- Closes the back of a servo motor's frame, holds the rear bearing and carries the encoder.
- Datum: the frame's rear face, z = 0; rearward is negative. Outline: 60 mm square with corners relieved to 19.75 mm from the axis.
- Frame bore 53 H6; potting inside starts at z = 2.3.
- Bearing 28 × 8 mm, front at z = 0, free to slide; a spring washer behind it needs 2 mm. Shaft behind it: 11 mm.
- Encoder base: foot at z = -5, bore 34 H7, closed 7.5 mm behind the foot; M2 screws on 22.2 mm radius at 90, 215 and 325°.
- M3 housing screws, 5.5 mm heads, at (15.1, 25.4) and quarter turns; M3 cover screws at (-15.1, 25.4) and quarter turns. A gasket covers the rear rim.
- Cable hood: two M2 screws from the top, x = ±7.6, z = -2.5, seat 29.8 mm above the axis.
- 143 N radial, 85 N from the spring. 20,000 a year.

The bearing needs 10 mm of depth with its spring, but the plate is only 5 mm thick. So the seat runs on into a boss at the back. The same boss, 33.98 mm outside, centres the encoder. It is 7 mm long and stays 0.5 mm clear of the encoder's floor, with 3 mm of wall round the bearing.

It is die-cast in A380. Back and boss are turned first, then frame spigot and bearing seat in one chucking, so the bearing runs true to the frame. The spigot is 1.6 mm long and ends before the potting.

The housing screws' heads sink 3.1 mm, below the rear face, so the gasket lies flat over them; 1.9 mm of metal stays under each head. Shallow pockets in the front thin the plate between ribs that carry the encoder's threads. The hood's seat is a 0.2 mm milled flat.

CAD program (CadQuery, mm):

```python
"""Rear bracket."""

from math import cos, radians, sin, tan
import cadquery as cq

SQUARE = 60
HALF = SQUARE / 2
RELIEF = 19.75  # axis to the walls of the corner reliefs
RELIEF_R = 5
SHOULDER_R = 2.8
SCREW_ACROSS, SCREW_OUT = 15.1, 25.4  # eight screw places, two beside each relief
M3_CLEAR = 3.4
EDGE = 0.3  # lead-in chamfer
STOCK = 0.5  # on the machined faces of castings
DRAFT_OUT = 1.5
FLANGE_L = 12
REAR_BEARING = (12, 28, 8, 17.1, 17.6)  # 6001
WAVE_GAP = 2
FRAME_L = 46
Z_FRAME = -FLANGE_L
Z_BRACKET = Z_FRAME - FRAME_L
BRACKET_T, BRACKET_PARTING = 5, -2
REAR_SPIGOT_D, REAR_SPIGOT_L, REAR_SPIGOT_ID = 52.98, 1.6, 48.6
BOSS_D, BOSS_L, SHAFT_WAY_D = 33.98, 7, 12  # bearing boss, pilot of the encoder base
HEAD_BORE_D, HEAD_BORE_DEPTH = 5.9, 3.1
REAR_SEAT_L = REAR_BEARING[2] + WAVE_GAP
BASE_SCREW_R, BASE_SCREW_ANGLES = 22.2, (90, 215, 325)  # uneven, so the base fits one way only
OUTLET_W = 20
OUTLET_SCREW_Y = 7.6
Z_HOOD = -60.5  # its screws
HOOD_THREAD = 5
SEAT = -0.2  # one milled level in frame and bracket, left bare, for feet, gasket and earth lug


def polar(r, angle):
    return r * cos(radians(angle)), r * sin(radians(angle))


def pinwheel(x, y):
    return [(x, y), (-y, x), (-x, -y), (y, -x)]


TIE_PLACES = pinwheel(SCREW_ACROSS, SCREW_OUT)
COVER_PLACES = pinwheel(-SCREW_ACROSS, SCREW_OUT)
BASE_PLACES = [polar(BASE_SCREW_R, a) for a in BASE_SCREW_ANGLES]
PITCH = {2: 0.4, 3: 0.5, 5: 0.8}


def slope(length, angle):
    return length * tan(radians(angle))


def drill_depth(d, thread):
    """A blind tapped hole is drilled three pitches deeper than its thread."""
    return thread + 3 * PITCH[d]


def turned(points):
    """A half section (r, z) revolved about z."""
    return cq.Workplane("XZ").polyline(points).close().revolve(360, (0, 0, 0), (0, 1, 0))


def tapped_hole(d, thread):
    """A blind tapped hole below z = 0: the thread, the tap drill beyond it, and the drill's point."""
    core, deep = (d - PITCH[d]) / 2, drill_depth(d, thread)
    return turned([(0, 0), (d / 2, 0), (d / 2, -thread), (core, -thread), (core, -deep), (0, -deep - slope(core, 20))])


def outline():
    """The square with its four relieved corners."""
    h, w = HALF, RELIEF
    points = [(h, -w), (h, w), (w, w), (w, h), (-w, h), (-w, w),
              (-h, w), (-h, -w), (-w, -w), (-w, -h), (w, -h), (w, -w)]
    return (
        cq.Sketch()
        .polygon(points + points[:1])
        .vertices(">X or <X or >Y or <Y")
        .fillet(SHOULDER_R)
        .reset()
        .vertices(cq.selectors.BoxSelector((-w - 1, -w - 1, -1), (w + 1, w + 1, 1)))
        .fillet(RELIEF_R)
        .reset()
    )


def pockets(inner, outer, wide_ribs, wide, narrow):
    """Six pockets between two radii, parted by three wide ribs and three narrow ones."""

    def turn(r, a):
        return cq.Location(cq.Vector(*polar(r, a), 0), cq.Vector(0, 0, 1), a)

    middle, length = (inner + outer) / 2, outer - inner + 4
    return (
        cq.Sketch()
        .push([turn(0, wide_ribs[0])])  # the circles start inside a rib
        .circle(outer)
        .circle(inner, mode="s")
        .push([turn(middle, a) for a in wide_ribs])
        .rect(length, wide, mode="s")
        .push([turn(middle, a) for a in range(wide_ribs[0] - 60, 360, 120)])
        .rect(length, narrow, mode="s")
        .reset()
        .vertices()
        .fillet(1.5)
        .reset()
    )


# plate, drafted both ways from the parting plane
parting = cq.Workplane("XY", origin=(0, 0, BRACKET_PARTING))
front_half = parting.placeSketch(outline()).extrude(-BRACKET_PARTING, taper=DRAFT_OUT)
back_half = parting.placeSketch(outline()).extrude(-BRACKET_T - BRACKET_PARTING, taper=DRAFT_OUT)

# spigot, turned outside and at its end, as cast inside
cast_r = REAR_SPIGOT_ID / 2 - 0.25
cast_slope = 0.25 / (REAR_SPIGOT_L + STOCK)
spigot = turned([
    (cast_r, 0), (REAR_SPIGOT_D / 2, 0), (REAR_SPIGOT_D / 2, REAR_SPIGOT_L - EDGE),
    (REAR_SPIGOT_D / 2 - EDGE, REAR_SPIGOT_L), (cast_r + cast_slope * REAR_SPIGOT_L, REAR_SPIGOT_L)])

boss = (
    cq.Workplane("XY", origin=(0, 0, -BRACKET_T))
    .circle(BOSS_D / 2)
    .extrude(-BOSS_L)
    .edges("<Z")
    .chamfer(EDGE)
)

bearing_seat = turned([
    (0, 0), (REAR_BEARING[1] / 2 + EDGE, 0), (REAR_BEARING[1] / 2, -EDGE), (REAR_BEARING[1] / 2, -REAR_SEAT_L),
    (SHAFT_WAY_D / 2, -REAR_SEAT_L), (SHAFT_WAY_D / 2, -BRACKET_T - BOSS_L), (0, -BRACKET_T - BOSS_L)])

front_pockets = (
    cq.Workplane("XY")
    .placeSketch(pockets(17, 23.4, BASE_SCREW_ANGLES, 5, 2.4))
    .extrude(-2, taper=8)
    .faces("<Z")
    .edges()
    .fillet(0.8)
)

# the shallow flat under the hood
outlet_seat = (
    cq.Workplane("XY")
    .box(OUTLET_W, 1, SQUARE, centered=(True, False, True))
    .translate((0, HALF + SEAT, 0))
)

front_plane = cq.Workplane("XY")
back_plane = cq.Workplane(cq.Plane((0, 0, -BRACKET_T), (1, 0, 0), (0, 0, -1)))

result = (
    front_half.union(back_half)
    .union(boss)
    .union(spigot)
    .cut(bearing_seat)
    .cut(front_pockets)
    .copyWorkplane(back_plane)
    .pushPoints([(x, -y) for x, y in TIE_PLACES])
    .cboreHole(M3_CLEAR, HEAD_BORE_D, HEAD_BORE_DEPTH)
    .copyWorkplane(front_plane)
    .pushPoints(COVER_PLACES)
    .hole(3)
    .copyWorkplane(front_plane)
    .pushPoints(BASE_PLACES)
    .hole(2)
    .cut(outlet_seat)
)

hood_hole = tapped_hole(2, HOOD_THREAD).rotate((0, 0, 0), (1, 0, 0), -90)
for s in (-1, 1):
    result = result.cut(hood_hole.translate((s * OUTLET_SCREW_Y, HALF + SEAT, Z_HOOD - Z_BRACKET)))
```
